Inside the hub of a five-tine grab, two oil lines must each be split five ways, one for closing and one for opening. Heights are measured down from the floor that the part hangs from.
- Floor: three 9 mm holes on an 18 mm radius, at 120, 204 and 342 degrees. A drain comes through at 26.5 mm radius, 5 mm wide, and must stay open.
- Feeds: G1/2 couplings 17 mm down, closing at 54 degrees, opening at 270.
- Outlets: G1/4 hose adapters, one pair for each tine. The tines are at 18 degrees and every 72 from there; closing is 18 degrees before each, opening 18 after. Adapters stand 21 mm out.
- Room: a cover lies 206 mm down. The part goes in from below with its adapters fitted, through a 166 mm hole.
- 200 bar, 60 l/min in each line. Keep it light.
- 100 a year.

Twelve ports at set angles round one axis suggest a column. I turn it from 90 mm S355 bar, mill its flats and drill it in a jig. It is 192 mm long, so the plugs underneath still clear the cover.

The foot has ten flats, 84 mm across, one for each outlet. With adapters on it measures 126 mm and passes the hole. The closing outlets' drillings meet in a star 23 mm above the foot's end, the opening ones in a star at 37 mm, with 7 mm of steel between.

Two upright galleries, 21 mm off the axis, are drilled from below and plugged. Each runs in line with a spoke of its own star and midway between two of the other's, where the thinnest wall is 2.9 mm. At the top each meets its feed.

Between head and foot the column is turned down to 62 mm, which saves 2.7 kg and leaves 4 mm outside the galleries. A raised land of 48 mm seats on the floor, so the drain opens into a 2 mm gap beside it.

The part in CadQuery (millimetres):

```python
"""Distributor. A column in the hub's core. Each of two galleries takes one feed from the head down to a star of five drillings in the foot.
Here z = 0 is the foot's end, and z runs up to the floor that the column hangs from, at 192."""

import cadquery as cq
from math import cos, radians, sin, tan

TINES = 5
FIRST_TINE = 18                     # degrees from +x
TINE_PITCH = 360 / TINES
LEAD_IN = 1
M8_D = 8
LEFT, RIGHT = 1, -1                 # sides of a tine, seen from the hub
TOP_Z, TOP_T = 665, 6
SLEEVE_PILOT_L = 20
CHEEK_TOP_Z = TOP_Z - TOP_T
RELIEF_L = 3
G14 = dict(d=13.16, tap_drill=11.8, tapped=14.5)
G12 = dict(d=20.96, tap_drill=19, tapped=17, bore=12)
BULKHEAD_ANGLES = (54, 270)
BULKHEAD_DROP = 31
COLUMN_Z, COLUMN_D, COLUMN_FLATS, WAIST_D = 453, 90, 84, 62
COLUMN_H = TOP_Z - SLEEVE_PILOT_L - COLUMN_Z
FOOT_H, NECK_H, LAND_D, LAND_H = 52, 156, 48, 2             # ten-sided foot, waist, round head, and the land that it hangs by
BRANCH_LEVELS, FEED_LEVEL = (23, 37), CHEEK_TOP_Z - BULKHEAD_DROP - COLUMN_Z    # close, open
SPOKE_D, GALLERY_D, GALLERY_R, GALLERY_ANGLES = 7, 10, 21, (72, 252)
GALLERY_STEP = 90                   # the plug's tap drill goes half of a gallery's way
COLUMN_SCREW_R, COLUMN_SCREW_ANGLES, COLUMN_SCREW_DEPTH = 18, (120, 204, 342), 16


def polar(radius, angle):
    return cq.Vector(radius * cos(radians(angle)), radius * sin(radians(angle)), 0)


def radial(angle, radius, z):
    """A plane on the side of an upright round, facing outward."""
    return cq.Plane(polar(radius, angle) + cq.Vector(0, 0, z), xDir=(0, 0, 1), normal=polar(1, angle))


def drilling(d, depth):
    """What a 118 degree drill takes out below z = 0."""
    return (
        cq.Workplane("XZ")
        .polyline([(0, 0), (0, -depth - d / 2 / tan(radians(59))), (d / 2, -depth), (d / 2, 0)])
        .close()
        .revolve(360, (0, 0), (0, 1))
    )


def port(line, depth=None):
    """A tapped port below z = 0, with its tap drill."""
    return (
        cq.Workplane()
        .circle(line["d"] / 2)
        .extrude(-line["tapped"])
        .union(drilling(line["tap_drill"], depth or line["tapped"] + RELIEF_L))
    )


def branch_ports():
    """Angle and height of the distributor's outlets: close and open for each tine in turn."""
    return [(FIRST_TINE + (k + side / 4) * TINE_PITCH, level) for k in range(TINES) for side, level in zip((RIGHT, LEFT), BRANCH_LEVELS)]


flat = COLUMN_FLATS / 2
corner = flat / cos(radians(TINE_PITCH / 4))
column = (
    cq.Workplane()
    .polyline([polar(corner, FIRST_TINE + k * TINE_PITCH / 2) for k in range(2 * TINES)])
    .close()
    .extrude(FOOT_H)
)
for d, start, end in ((WAIST_D, FOOT_H, NECK_H), (COLUMN_D, NECK_H, COLUMN_H - LAND_H), (LAND_D, COLUMN_H - LAND_H, COLUMN_H)):
    column = column.union(cq.Workplane(origin=(0, 0, start)).circle(d / 2).extrude(end - start))

for angle, level in branch_ports():
    side = radial(angle, flat, level)
    column = column.cut(port(G14).val().moved(side.location))
    column = column.cut(cq.Workplane(side).circle(SPOKE_D / 2).extrude(-flat - LEAD_IN))

for angle in BULKHEAD_ANGLES:
    side = radial(angle, flat, FEED_LEVEL)
    column = column.cut(cq.Workplane(side).rect(2 * (COLUMN_H - NECK_H), COLUMN_D).extrude(COLUMN_D))
    column = column.cut(port(G12).val().moved(side.location))
    column = column.cut(drilling(G12["bore"], flat - GALLERY_R + GALLERY_D / 2).val().moved(side.location))

for angle in GALLERY_ANGLES:
    end = cq.Plane(polar(GALLERY_R, angle), xDir=(1, 0, 0), normal=(0, 0, -1))
    column = column.cut(port(G14, GALLERY_STEP).val().moved(end.location))
    column = column.cut(drilling(GALLERY_D, FEED_LEVEL + GALLERY_D / 2).val().moved(end.location))

column = column.cut(
    cq.Workplane(origin=(0, 0, COLUMN_H))
    .pushPoints([polar(COLUMN_SCREW_R, a) for a in COLUMN_SCREW_ANGLES])
    .circle(M8_D / 2)
    .extrude(-COLUMN_SCREW_DEPTH)
)

result = column
```
